A carriage climbs a welded steel column on two profile rails. Design the seat under the lower half of a rail; it's the same for both rails, 24 a year.

Datum: the rail's lower end, its centreline, and the rear face of the column's tube. The rail is 28 mm wide and 3170 long, with M8 screws every 80 mm, the first 25 mm up. Its underside must lie 12.7 mm off the tube. The tube's wall is 4.8 mm, and its flat face begins 20.5 mm to one side of the centreline. Another seat continues from 1585 mm up. The rail's carriages are 60 mm wide and pass 6 mm above the rail's underside; each pulls or pushes with up to 3 kN, and a few hundred newtons sideways.

The rail must be straight along the whole column, although welding will have pulled the tube.

The tube's wall is too thin for M8 threads and not straight enough for a rail, so the seat has to supply both. I take S355 flat bar, 34.9 x 15.9 mm, saw it to 1585 mm and weld it on. Only then is it faced, drilled and tapped, together with the column's other seats, because welding afterwards would spoil the line.

Facing takes off 3.2 mm and leaves the required 12.7. It stops short of one edge, where a lip 3.5 mm wide remains. The rail is pushed against that shoulder, which sets it straight and takes the side load one way. The other way the screws' grip holds it: one M8 tightened to 15 kN holds 1.5 kN at a friction of 0.1. At 3.2 mm high the lip stays 2.8 mm under the passing carriages.

Twenty M8 threads at 80 mm pitch go through the whole 12.7 mm. The tap drill runs on through the tube's wall behind, so that the tap's tapered end has somewhere to go. The bar's edge lies 3 mm inside the tube's flat, which leaves room for a weld.

The part in FreeCAD (millimetres):

```python
"""Rail seat."""

import FreeCAD as App
import Part
from FreeCAD import Vector

T13 = 12.7
T16 = 15.88
LIFT_RANGE = (-472, 2310)
RAIL30_WIDE = 28
RAIL30_PITCH = 80
END_BUFFER_HIGH = 50
LIFT_RAIL_Z = 1865
LIFT_RAIL_LONG = 3170
SEAT_WIDE = 34.925
SEAT_Z = (280, 1865, 3560)
LIFT_STOP_SCREWS = (30, 50)
PLATE_Z = (800, 1100)
PLATE_PAD = 25  # the plate is raised where it meets the lift's upper buffer
LIFT_STOP_Z = PLATE_Z[1] + PLATE_PAD + LIFT_RANGE[1] + END_BUFFER_HIGH + 1
UP = Vector(0, 0, 1)


def rail_holes(pitch, length):
    count = round(length / pitch)
    return [(k - (count - 1) / 2) * pitch for k in range(count)]


def rail_seat(low, high):
    """Welded on by its back at z = T13; milled after welding, which leaves a shoulder for the rail.
    Height runs along y, with the rail's lower end at y = 280; the rail's underside lies on z = 0."""
    holes = [LIFT_RAIL_Z + z for z in rail_holes(RAIL30_PITCH, LIFT_RAIL_LONG)] + [LIFT_STOP_Z + z for z in LIFT_STOP_SCREWS]
    profile = [
        (-SEAT_WIDE / 2, T13 - T16),
        (-RAIL30_WIDE / 2, T13 - T16),
        (-RAIL30_WIDE / 2, 0),
        (SEAT_WIDE / 2, 0),
        (SEAT_WIDE / 2, T13),
        (-SEAT_WIDE / 2, T13),
    ]
    points = [Vector(x, low, z) for x, z in profile]
    seat = Part.Face(Part.makePolygon(points + points[:1])).extrude(Vector(0, high - low, 0))
    bores = [Part.makeCylinder(8 / 2, T13, Vector(0, z, 0), UP) for z in holes if low < z < high]
    return seat.cut(bores)


result = rail_seat(*SEAT_Z[:2])
Part.show(result)
```
